Please stiffen the top edge of a fork-pocket plate. The plate is upright, 15 mm thick S355, and about 290 mm wide near its top.

Datum is the middle of its top edge. Near this edge two M16 screws hold it to pads at 122 mm left and right, 35 mm down, and an M8 screw sits 43 mm left, 24 mm down, seen from the front. Their heads are 24 mm and 13 mm across and must stay free for a key from the front. When a forklift jolts the machine, the plate is pressed back on these two pads with 16 kN in all; treat it as spread evenly over the 244 mm between them.

The stiffener is welded to the plate's outer face, above the screw heads, and may stand out 80 mm at most. People handle the machine here, so leave no sharp points. The assembly is painted after welding. Two per machine, 1,200 a year.

The load bends the edge by 16,000 x 244/8 = 488,000 N·mm. A 50 mm strip of the bare plate has a section modulus of 1,875 mm³, which gives 260 MPa. A flat lip standing out from the plate adds depth where it counts.

I use 6 mm S235, 260 mm long, so about 15 mm of plate is left at each end for the weld. Bending is greatest midway between the pads, so the lip is a crescent: 10 mm deep at its ends and 42 mm in the middle. With it the section modulus rises to about 4,800 mm³ and the stress falls to roughly 100 MPa.

The front is one broad 280 mm curve with 4 mm corners, so nothing catches a sleeve. Laser cutting gives the curve directly, and the straight back edge lies on the plate for welding. The lip's underside goes 12 mm below the plate's top edge. That is 5.5 mm above the M8 head, so the weld under the lip has a leg of 4 mm at most.

The model, in CadQuery:

```python
"""Fork lip. Origin: middle of the back edge, on the underside, 12 mm below the plate's top edge; -Y points out from the plate, Z up."""

import cadquery as cq

FORK_LIP_T = 6

lip = (
    cq.Workplane("XY")
    .polyline([(-130, 0), (-130, -10), (0, -75), (130, -10), (130, 0)])
    .close()
    .extrude(FORK_LIP_T)
    .edges("|Z and (not <Y) and (not >Y)")
    .fillet(4)
    .edges("|Z and <Y")
    .fillet(280)
)

result = lip
```
